Two of these stand along a classroom rover and tie together floor, deck and fork. Datum: ground under the axle, (y forward, z up), mm.

- **Floor plate:** z 9 to 12, tabs 8 long at y 4, 22, 58; M3 at y 73.
- **Deck:** z 50 to 53, tabs 8 long at y -13, 16, 39; M3 at y 28.
- **Gearbox nose:** 12 long, 10 high, passes through at (0, 45).
- **Fork pivots:** bushes with 4.02 spigots, 2.6 long, at (55.5, 47) and (82.6, 23.4). A knock on the fork can put 150 N on one.
- **Marker card:** rests at z 98.7, located by a tab 3 high, y 37 to 47.

The fork's own side moves in this plate's plane. Lowered, it comes within 5.8 of the line through both pivots, on the front side. Raised, its round end of 4.75 radius stands at (55.5, 83).

Make 6,000 a year, one part for both sides.

All the interfaces lie in one plane, so this is a 3 mm acrylic plate, laser cut. It has no handed features, and one drawing serves both sides.

The front edge is set by the moving fork. It slopes from (95, 18) to (33, 73.9), which keeps it 4.9 and 4.3 ahead of the pivot centres, inside the 5.8 allowed. Above that a fin leans forward to carry the marker tab and stays 2 mm clear of the raised fork.

The pivot holes are reamed to 4 H7, because the bushes are pressed in by only 0.02. At 150 N the spigot bears on the plate with 150 / (4 × 2.6) = 14 MPa on average, and with more at its ends, since the link pulls beside the plate. Whether the plate survives that knock, and whether the press fit creeps loose over time, must be tested.

The motor window has 0.2 of clearance all round, so the deck locates the motor and this plate does not. Mortise corners have small round reliefs.

The part in CadQuery (millimetres):

```python
"""Side plate, drawn lying flat: x is the brief's y (forward), y is its z (up), from the ground under the axle."""

import cadquery as cq

T = 3                       # of every plate
PLAY = 0.2                  # of a tab in its mortise
RELIEF = 0.3
TAB = 8
M3_HOLE = 3.2
BASE_Z, DECK_Z = 9, 50      # undersides of bottom plate and deck
WHEEL_D = 90
AXLE_Z = WHEEL_D / 2
MOTOR_W = 12
MOTOR_H = 10
FIN_Z, FIN_TAB = 98.7, (37, 47)
SIDE = [(-14, 5.5, 4), (95, 5.5, 3), (95, 18, 3), (33, 73.9, 4), (64.5, FIN_Z, 4), (24.3, FIN_Z, 10), (-26.2, 53.3, 10)]
BASE_TABS, BASE_SCREW = (4, 22, 58), 73
DECK_TABS, DECK_SCREW = (-13, 16, 39), 28
UPPER_PIVOT, LOWER_PIVOT = (55.5, 47), (82.6, 23.4)
PIVOT_HOLE = 4


def outline(corners):
    """A plate through corners (x, y, radius)."""
    body = cq.Workplane("XY").polyline([c[:2] for c in corners]).close().extrude(T)
    for x, y, radius in corners:
        body = body.edges("|Z").edges(cq.selectors.NearestToPointSelector((x, y, T / 2))).fillet(radius)
    return body


def mortise(length=TAB, width=T):
    return (
        cq.Workplane("XY")
        .rect(length + PLAY, width + PLAY)
        .extrude(T)
        .rarray(length + PLAY - RELIEF, width + PLAY - RELIEF, 2, 2)
        .circle(RELIEF)
        .extrude(T)
        .val()
    )


fin_tab = (  # takes the camera marker
    cq.Workplane("XY")
    .moveTo(FIN_TAB[0], FIN_Z)
    .rect(FIN_TAB[1] - FIN_TAB[0], T, centered=False)
    .extrude(T)
)
tab_mortise = mortise()
motor_mortise = mortise(MOTOR_W + PLAY, MOTOR_H + PLAY)

plate = (
    outline(SIDE)
    .union(fin_tab)
    .pushPoints([(y, BASE_Z + T / 2) for y in BASE_TABS] + [(y, DECK_Z + T / 2) for y in DECK_TABS])
    .cutEach(lambda loc: tab_mortise.moved(loc))
    .cut(cq.Workplane(obj=motor_mortise).translate((0, AXLE_Z, 0)))
    .pushPoints([(BASE_SCREW, BASE_Z + T / 2), (DECK_SCREW, DECK_Z + T / 2)])
    .circle(M3_HOLE / 2)
    .extrude(T, combine="cut")
    .pushPoints([UPPER_PIVOT, LOWER_PIVOT])
    .circle(PIVOT_HOLE / 2)
    .extrude(T, combine="cut")
)

result = plate
```
